Behind each of a pool robot's two suction mouths a brush stirs up what the first pass of water leaves; 60,000 are needed a year. It hangs under a loose steel plate, 1.5 mm thick, whose underside rides 15.9 mm above the pool floor. The plate has three 3.6 mm holes for it, 36 mm apart in a line across the direction of travel, with 6 mm of free height above the plate; this falls to 3.4 mm at the holes when the plate rocks up by its full 5°. The mouth ahead is about 75 mm wide. Only the plate's weight presses the brush down, with about 0.25 N, and vinyl liners must not be scratched. The water is chlorinated.

With only 0.25 N to press it down, the brush must be soft enough to bend and must not mark vinyl. I mould back, bristles and fastening in one shot of TPE of 60 Shore A.

The back is 94 × 12 mm and 2.4 mm thick, wider than the mouth ahead, so no streak is left at its edges. From it 47 bristles reach the floor, 13.5 mm long. They are 2 mm thick at the root and taper by 1.5° to a side, so that they draw out of the mould and bend almost evenly over their upper two thirds, not just at the root.

They stand in two rows at a pitch of 3.6 mm, with the second row shifted by half of that. Seen along the travel there is a bristle every 1.8 mm, and the tips leave gaps of only about 0.5 mm.

Three soft pegs with 4.8 mm heads are wetted with soapy water and pressed up through the plate's holes with a blunt pin from below. They end 3 mm above the plate, which clears the hull but is too short to pull them in by. They need no screws.

CAD program (build123d, mm):

```python
"""Brush strip. Hangs from z = 0 on three pegs. Two staggered rows of bristles, of 60 Shore A, stand on the floor."""

import math
from build123d import *

DRAFT = 1
BRUSH_SIZE = (94, 12, 2.4)
BRUSH_PEGS, BRUSH_PEG_Y, BRUSH_PEG_D = (-36, 0, 36), -2, 3.6
BRISTLES, BRISTLE_D, BRISTLE_PITCH = 24, 2, 3.6  # in the longer row
BRUSH_Z = 15.9
BRUSH_PLATE_T = 1.5


def oblong(length, width, r=0.0, x=0.0, y=0.0):
    return [(x + a * length / 2, y + b * width / 2, r) for a, b in ((1, -1), (1, 1), (-1, 1), (-1, -1))]


def shrunk(points, inset, least=0.3):
    """A counter-clockwise outline (x, y, corner radius) with its sides moved in by one size, or by one for each side; no round corner gets tighter than least."""
    out, count = [], len(points)
    inset = inset if isinstance(inset, list) else [inset] * count
    for k, p in enumerate(points):
        here = Vector(*p[:2])
        a, b = (here - Vector(*points[k - 1][:2])).normalized(), (Vector(*points[(k + 1) % count][:2]) - here).normalized()
        turn = a.cross(b).Z
        spot = here + (b * inset[k - 1] - a * inset[k]) / turn
        r = p[2] if len(p) > 2 else 0
        out.append((spot.X, spot.Y, r and max(r - math.copysign(1, turn) * (inset[k - 1] + inset[k]) / 2, least)))
    return out


def outline(points, z=0.0):
    """A closed wire at height z through corners (x, y, radius)."""
    corners, edges = [], []
    for k, p in enumerate(points):
        here = Vector(p[0], p[1], z)
        a, b = ((Vector(q[0], q[1], z) - here).normalized() for q in (points[k - 1], points[(k + 1) % len(points)]))
        r, half = p[2] if len(p) > 2 else 0, math.acos(a.dot(b)) / 2
        corners.append((here + a * (r / math.tan(half)), here + (a + b).normalized() * (r / math.sin(half) - r), here + b * (r / math.tan(half)), r))
    for (a, mid, b, r), after in zip(corners, corners[1:] + corners[:1]):
        if r:
            edges.append(Edge.make_three_point_arc(a, mid, b))
        edges.append(Edge.make_line(b, after[0]))
    return Wire(edges)


def stack(*rings):
    """A solid with straight sides through outlines, each given as (corners, z)."""
    return Solid.make_loft([outline(*ring) for ring in rings], ruled=True)


def taper(points, z0, z1, draft=DRAFT, inset=0.0):
    """A prism from the outline at z0 that narrows toward z1."""
    if not draft:
        return Solid.extrude(Face(outline(shrunk(points, inset), z0)), (0, 0, z1 - z0))
    return stack((shrunk(points, inset), z0), (shrunk(points, inset + abs(z1 - z0) * math.tan(math.radians(draft))), z1))


def post(x, y, z0, z1, d, draft=0.0):
    """A round post, d across at z0, that narrows toward z1; a negative draft widens it."""
    at, h = Plane((x, y, z0), x_dir=(1, 0, 0), z_dir=(0, 0, math.copysign(1, z1 - z0))), abs(z1 - z0)
    return Solid.make_cone(d / 2, d / 2 - h * math.tan(math.radians(draft)), h, at) if draft else Solid.make_cylinder(d / 2, h, at)


def turned(points):
    """A solid of revolution about z from corners (r, z, corner radius)."""
    return Solid.revolve(Face(outline(points)).moved(Plane.XZ.location), 360, Axis.Z)


def peg(grip, d):
    """A soft peg that hangs from z = 0 and is pressed through its hole."""
    return turned([(0, 0), (0, -grip - 3), (d / 2 - 0.7, -grip - 3), (d / 2 + 0.6, -grip - 0.6), (d / 2 + 0.6, -grip), (d / 2 - 0.05, -grip), (d / 2 - 0.05, 0)])


length, width, back = BRUSH_SIZE
spots = [(BRISTLE_PITCH * (k - (count - 1) / 2), y) for count, y in ((BRISTLES, 3.6), (BRISTLES - 1, 0.4)) for k in range(count)]
with BuildPart() as brush:
    add(taper(oblong(length, width, 3), 0, -back))
    add([post(x, y, -back, -BRUSH_Z, BRISTLE_D, 1.5) for x, y in spots])
    add([peg(BRUSH_PLATE_T, BRUSH_PEG_D).moved(Location((x, BRUSH_PEG_Y, 0), (180, 0, 0))) for x in BRUSH_PEGS])

result = brush.part
```
